A wafer chuck in a vacuum chamber turns on a crossed-roller bearing of hardened steel, 20 mm bore and 8 mm wide, and this part joins the two, clamps the bearing's inner ring and carries three bonded rings. Counted up from the bearing's top face, the chuck's underside lies at 8.4 mm and has a centring bore of 10 mm, 1.2 mm deep, from which a 2 mm hole runs on through the chuck, and the chuck's four vented M3 screws are evenly spaced on a radius of 10 mm; the rings' lower faces must all lie at 4.9 mm: a gilt one 27 to 46 mm across and 0.5 mm thick, one of alumina 48.5 to 55.5 mm and 1 mm thick, and one of glass 56.5 to 63.5 mm and 1.5 mm thick. A fixed ring of 30 mm bore surrounds the space just above the bearing, a motor pushes on the alumina at radius 26 mm with 4 N, charge must flow from chuck to gilt ring, the bake is at 80 °C, and 20 are needed a year.

The bake decides the material. Over 60 °C an aluminium hub would outgrow the 48.5 mm alumina ring by 48.5 x (23 - 7) x 10⁻⁶ x 60 = 0.047 mm, more than the 0.03 mm of play in its seat, and could crack it. Titanium grade 5 outgrows it by about 0.005 mm. It also expands nearly like the bearing's steel, and it conducts the charge.

The hub is turned, with its seats cut in one chucking so that rings, bearing and chuck share an axis.

The disc is 64 mm across and 2 mm thick. Two steps under it, each 0.5 mm high, centre the glass and alumina rings and bring all three lower faces to 4.9 mm.

The neck is 26 mm across, 2 mm clear of the fixed ring. The journal is 7.9 mm long, 0.1 mm less than the bearing, so a disc screwed to its end clamps the inner ring. Its M4 hole runs right through, which vents it. A 1 mm spigot and four M3 threads take the chuck.

CAD program (build123d, mm):

```python
"""Hub. The shoulder on the bearing is z = 0."""

from math import cos, radians, sin
from build123d import *

PITCH = {2: 0.4, 3: 0.5, 4: 0.7, 6: 1}
BOND = 0.03  # play of the seats that centre a bonded ring
RAIL_H = 6
FLOAT = 0.5
LANE = 2
STRIP_W = 3.5
DRIVE_H = FLOAT + RAIL_H
BEARING_D = 20
BEARING_B = 8
PINCH = 0.1
HUB_D = 64
HUB_T = 2
NECK_D = 26
SPIGOT_D = 10
SPIGOT_H = 1
CHUCK_THREAD = 4
RETAINER_THREAD = 9
SPIGOT_PLAY = 0.04
HUB_CHAMFER, JOURNAL_D = 0.5, BEARING_D - 0.01
HUB_H, JOURNAL_L = DRIVE_H + HUB_T - PINCH, BEARING_B - PINCH
TRACK_R = 28
HUB_STEP = 0.5
SCALE_BORE, FRICTION_BORE = 2 * (TRACK_R + LANE) - STRIP_W, 2 * (TRACK_R - LANE) - STRIP_W  # each is centred by a step of the hub
CHUCK_SCREW_R = 10
UP, DOWN = (Align.CENTER, Align.CENTER, Align.MIN), (Align.CENTER, Align.CENTER, Align.MAX)


def polar(r, angles):
    return [(r * cos(radians(a)), r * sin(radians(a))) for a in angles]


CHUCK_HOLES = polar(CHUCK_SCREW_R, range(45, 360, 90))


def level(z, points):
    return Locations(*[(x, y, z) for x, y in points])


def facing(way, points):
    """Places on a face that looks that way."""
    return Locations(*[Plane(p, z_dir=way) for p in points])


def bore(d, depth):
    Cylinder(d / 2, depth, align=DOWN, mode=Mode.SUBTRACT)


def tapped(m, depth):
    """A blind thread, drilled three pitches deeper."""
    bore(m, depth)
    bore(m - PITCH[m], depth + 3 * PITCH[m])


with BuildPart() as hub:
    Cylinder(JOURNAL_D / 2, JOURNAL_L, align=DOWN)
    chamfer(hub.edges().group_by(Axis.Z)[0], HUB_CHAMFER)
    Cylinder(NECK_D / 2, HUB_H, align=UP)
    with Locations((0, 0, HUB_H)):
        Cylinder(HUB_D / 2, HUB_T, align=DOWN)
        Cylinder((SPIGOT_D - SPIGOT_PLAY) / 2, SPIGOT_H, align=UP)
    with Locations((0, 0, HUB_H - HUB_T)):  # two steps centre the scale ring and the friction ring
        Cylinder((SCALE_BORE - BOND) / 2, HUB_STEP, align=DOWN)
        Cylinder((FRICTION_BORE - BOND) / 2, 2 * HUB_STEP, align=DOWN)
    with level(HUB_H, CHUCK_HOLES):
        tapped(3, CHUCK_THREAD)
    Hole((4 - PITCH[4]) / 2)
    with facing((0, 0, -1), [(0, 0, -JOURNAL_L)]):
        bore(4, RETAINER_THREAD)

result = hub.part
```
